Between a flooded motor and its propeller sits a streamlined adapter that carries 0.27 N m and 23.5 N of thrust either way. All distances are from the motor's front face, which is 24 mm across and has two M2.5 threads, 6.5 mm deep, at 8.75 mm radius on opposite sides, two 2 mm water vents in line with them at 5.6 mm radius, and a central stud of 5.96 mm, 5 mm long. The propeller's 10 mm hub starts at 25.3 mm, with a slot across it 3 mm wide and 3.2 mm deep. Its separate shaft has an M4 thread from 8.5 to 18 mm, is 3.96 mm across beyond that, and must be replaceable from the front and locked. The vents must stay open to the water. For salt water; 1,500 a year.

Water should flow smoothly from body to hub, so the outside is 24 mm for 5 mm and then follows one tangent arc down to 10 mm. It is turned from 6061-T6 bar and clear anodised.

A 6 mm bore on the stud centres it. Two M2.5 screws hold it, sunk in 5.9 mm pockets that narrow to a 5 mm seat at 4.5 mm, so a 10 mm screw gets 5.5 mm of thread. The vents run 8.8 mm deep and break into these seats beside the screw heads, so no extra holes show.

Two dogs, 2.8 mm wide and 2.9 mm high, drive the hub's slot: 39 N each, about 4.4 MPa. They are 0.3 mm short of its floor, so the hub seats on the shoulder.

The M4 thread ends at 18 mm and a 4.03 mm bore guides the shaft from there. Two opposed M3 holes at 20.7 mm take its locking screws.

CAD program (OpenSCAD, mm):

```openscad
// Bullet adapter.

$fn = 96;
eps = 0.01;

MOTOR_L = 38;
LEAD_IN = 0.3;
DRILL_POINT = 0.3;  // length of a 118 degree drill point, in diameters
M3 = 3;
M4 = 4;
M25_CLEAR = 2.7;
// from the motor's vents into the screw seats: air leaves the motor, and water flushes it
VENT_D = 2;
VENT_PCD = 11.2;
VENT_L = 8.8;
PILOT_BORE = 6;
PILOT_L = 5;
ADAPTER_D = 24;
ADAPTER_L = 25.3;
ADAPTER_STRAIGHT = 5;
HUB_D = 10;
DOG_W = 2.8;
DOG_H = 2.9;
ADAPTER_PCD = 17.5;
POCKET_D = 5.9;
POCKET_FLOOR = 10;
GRUB_Z = 20.7;
HEAD_SEAT_D = 5;
HEAD_SEAT_Z = 4.5;
NOSE_BORE = 4.03;
PILOT_DEPTH = PILOT_L + 0.5;
STUB_AT = 46.5;
STUB_THREAD_L = 9.5;

NOSE_L = ADAPTER_L + DOG_H;
NOSE_BORE_L = MOTOR_L + NOSE_L - STUB_AT - STUB_THREAD_L;  // the stub shaft is screwed home on the end of its thread

// The bullet's arc leaves the straight part tangentially and ends at the hub.
ARC_IN = (ADAPTER_D - HUB_D) / 2;
ARC_H = ADAPTER_L - ADAPTER_STRAIGHT;
ARC_R = (ARC_IN * ARC_IN + ARC_H * ARC_H) / (2 * ARC_IN);
ARC_ANGLE = asin(ARC_H / ARC_R);
ARC_STEPS = 32;

module body() {
    rotate_extrude()
        polygon(concat(
            [
                [HUB_D / 2, ADAPTER_L],
                [HUB_D / 2, NOSE_L],
                [NOSE_BORE / 2, NOSE_L],
                [NOSE_BORE / 2, NOSE_L - NOSE_BORE_L],
                [M4 / 2, NOSE_L - NOSE_BORE_L],
                [M4 / 2, PILOT_DEPTH],
                [PILOT_BORE / 2, PILOT_DEPTH],
                [PILOT_BORE / 2, LEAD_IN],
                [PILOT_BORE / 2 + LEAD_IN, 0],
                [ADAPTER_D / 2, 0]
            ],
            [for (i = [0 : ARC_STEPS - 1])
                let (a = ARC_ANGLE * i / ARC_STEPS)
                [ADAPTER_D / 2 - ARC_R * (1 - cos(a)), ADAPTER_STRAIGHT + ARC_R * sin(a)]]
        ));
}

module screw_hole() {
    translate([0, 0, POCKET_FLOOR])
        cylinder(d = POCKET_D, h = NOSE_L - POCKET_FLOOR + eps);
    translate([0, 0, HEAD_SEAT_Z])
        cylinder(d = HEAD_SEAT_D, h = NOSE_L - HEAD_SEAT_Z + eps);
    translate([0, 0, -eps])
        cylinder(d = M25_CLEAR, h = HEAD_SEAT_Z + 2 * eps);
}

module vent() {
    rotate_extrude()
        polygon([
            [0, -eps],
            [VENT_D / 2, -eps],
            [VENT_D / 2, VENT_L],
            [0, VENT_L + DRILL_POINT * VENT_D]
        ]);
}

difference() {
    body();

    // leaves the two drive dogs
    translate([0, 0, ADAPTER_L])
        linear_extrude(DOG_H + eps)
            difference() {
                circle(HUB_D);
                square([2 * HUB_D + 2 * eps, DOG_W], center = true);
            }

    for (a = [90, 270])
        rotate([0, 0, a]) {
            translate([ADAPTER_PCD / 2, 0, 0])
                screw_hole();
            translate([VENT_PCD / 2, 0, 0])  // they open beside the screw heads
                vent();
        }

    translate([0, 0, GRUB_Z])
        rotate([90, 0, 90])
            cylinder(d = M3, h = 2 * ADAPTER_D, center = true);
}
```
